A vacuum gripper carries its 42 suction cups on one removable plate, which closes the underside of the vacuum chamber. Measured from the plate's centre, with x across and y along, the cup fittings (G1/8 male) stand in rows at x = 37.5, 12.5, -12.5 and -37.5, with 10, 11, 10 and 11 fittings 56.25 mm apart, each row centred. The chamber body is 120 mm wide and 608 mm long and bears on the plate with ribs at x = 0 and ±55; a gasket of 104 × 606 mm lies between. Six spring hooks, 10 mm wide, catch the plate at x = ±55 and y = -288.5, -19 and 288.5. Vacuum presses it up with as much as 86 kPa, each cup pulls down with up to 40 N, and people handle it at every changeover. Yearly need: 1,500.

All the interfaces lie in one plane, so a flat sheet does the job: 5052-H32, laser cut, with the cup holes then opened and tapped G1/8. No tool has to be paid for, and another cup pattern is only another cutting file.

Thickness is 3 mm. Between ribs 55 mm apart, 86 kPa bends a strip with 0.086 × 55² / 8 = 33 N mm per mm of length, or 22 MPa before the holes are counted. The same 3 mm gives each fitting a little over three turns of thread, ample for 40 N.

The outline matches the body's 120 × 608 mm. Hook slots are 3 × 12 mm, which leaves a 10 mm hook 1 mm at each end. The outer edges are broken by 0.3 mm on both faces, because hands hold them.

The model, in CadQuery:

```python
"""Carrier plate."""

import cadquery as cq

SIDES = (1, -1)
EDGE_BREAK = 0.3  # on cut edges that a hand meets
G18_D = 9.73
CUP_PITCH, ROW_PITCH, ROW_COUNTS = 56.25, 25, (10, 11, 10, 11)
CUP_ROWS = [((1.5 - row) * ROW_PITCH, (1 - count) / 2 * CUP_PITCH, count) for row, count in enumerate(ROW_COUNTS)]  # x, first y, count
CUP_SPOTS = [(x, y + k * CUP_PITCH) for x, y, count in CUP_ROWS for k in range(count)]
LENGTH = 624
WIDTH = 120
CAP_T = 8
PLATE_T = 3
PROFILE_L = LENGTH - 2 * CAP_T
CLIP_YS = (-288.5, -19, 288.5)
CATCH_X, CATCH_W, CATCH_L = 55, 3, 12  # slots in the plate that take the hooks
CATCH_SPOTS = [(s * CATCH_X, y) for s in SIDES for y in CLIP_YS]

catches = (
    cq.Workplane("XY")
    .pushPoints(CATCH_SPOTS)
    .box(CATCH_W, CATCH_L, PLATE_T, centered=(True, True, False))
    .edges("|Z")
    .fillet(0.5)
)

plate = (
    cq.Workplane("XY")
    .box(WIDTH, PROFILE_L, PLATE_T, centered=(True, True, False))
    .edges("|Z")
    .fillet(1)
    .faces("<Z or >Z")
    .edges()
    .chamfer(EDGE_BREAK)
    .faces(">Z")
    .workplane(origin=(0, 0, PLATE_T))
    .pushPoints(CUP_SPOTS)
    .hole(G18_D)  # G1/8
    .cut(catches)
)

result = plate
```
